- Purpose: carry the free side of a robot's wrist in its fork, and let a thin cable through along the pivot.
- Datum: the fork's machined outer face. A 24 H7 bore runs 7 inward, through the wall. Four M2.5 threads on a 33 circle.
- A ball bearing, 20 x 32 x 7, sits in the wrist, 9 to 16 inward of the datum. Its outer ring is pressed in and its inner ring, about 23.8 outside, must float.
- A 6 mm stop pin stands in the same face, 25 from the axis.
- A cable passes over the outside, so keep within 6 of the face, screw heads included.
- The cable through the middle is 4.6 thick in a loose braid, and twists as the wrist bends ±120°.
- Radial load: about 270 N at worst.
- The wrist is in place before this part goes in. 1,000 a year.

The part goes in from outside, after the wrist, so it is a flanged sleeve. I turn it from 6061-T6 so that the pilot and the journal share an axis.

The bore is 16 mm, which leaves the 4.6 mm cable room to twist and a 2 mm wall under the bearing. With 270 N acting 5.5 mm beyond the fork's wall, bending stress is 270 x 5.5 / 464 = 3.2 MPa.

The journal is 19.98 mm and slides in the bearing. Next comes a short step of 22.5 mm. It is smaller than the inner ring's outside, so it can touch only that ring, and it stops 0.2 mm short of it. The pilot is 23.97 mm.

The flange is 40 mm across, which passes the stop pin by 2 mm. It is 2.5 mm thick, so with M2.5 heads it stands 5 mm high, under the 6 mm allowed. Four holes are drilled in a jig.

The model, in CadQuery:

```python
"""J5 hub."""

import cadquery as cq

EDGE = 0.4  # every proud edge is broken by this much
CLEAR = {2: 2.4, 2.5: 2.9, 3: 3.4, 4: 4.5, 5: 5.5, 6: 6.6}
PLAY = 0.03  # a pilot is this much under its bore
SLIDE = 0.02  # a hub is this much under its bearing's bore, and floats in it
END_FLOAT = 0.2  # left beside a ball bearing, so that the stack of tolerances cannot preload it
J5_HUB_PCD = 33
J5_HUB_BORE = 24
J5_BEARING = (20, 32, 7)

journal = (J5_BEARING[0] - SLIDE) / 2
shoulder = 22.5 / 2
pilot = (J5_HUB_BORE - PLAY) / 2
flange = 40 / 2
bore = 16 / 2

# The half section to revolve about z, from corners (radius, z)
J5_HUB = [
    (journal - EDGE, -16),
    (journal, -16 + EDGE),
    (journal, END_FLOAT - 9),
    (shoulder - EDGE, END_FLOAT - 9),
    (shoulder, END_FLOAT - 9 + EDGE),
    (shoulder, -7),
    (pilot - EDGE, -7),
    (pilot, -7 + EDGE),
    (pilot, 0),
    (flange - EDGE, 0),
    (flange, EDGE),
    (flange, 2.5 - EDGE),
    (flange - EDGE, 2.5),
    (bore + EDGE, 2.5),
    (bore, 2.5 - EDGE),
    (bore, -16 + EDGE),
    (bore + EDGE, -16),
]

hub = cq.Workplane("XZ").polyline(J5_HUB).close().revolve(360, (0, 0, 0), (0, 1, 0))

# hub screws
result = (
    hub.faces(">Z")
    .workplane(origin=(0, 0, 0))
    .polarArray(J5_HUB_PCD / 2, 45, 360, 4)
    .hole(CLEAR[2.5])
)
```
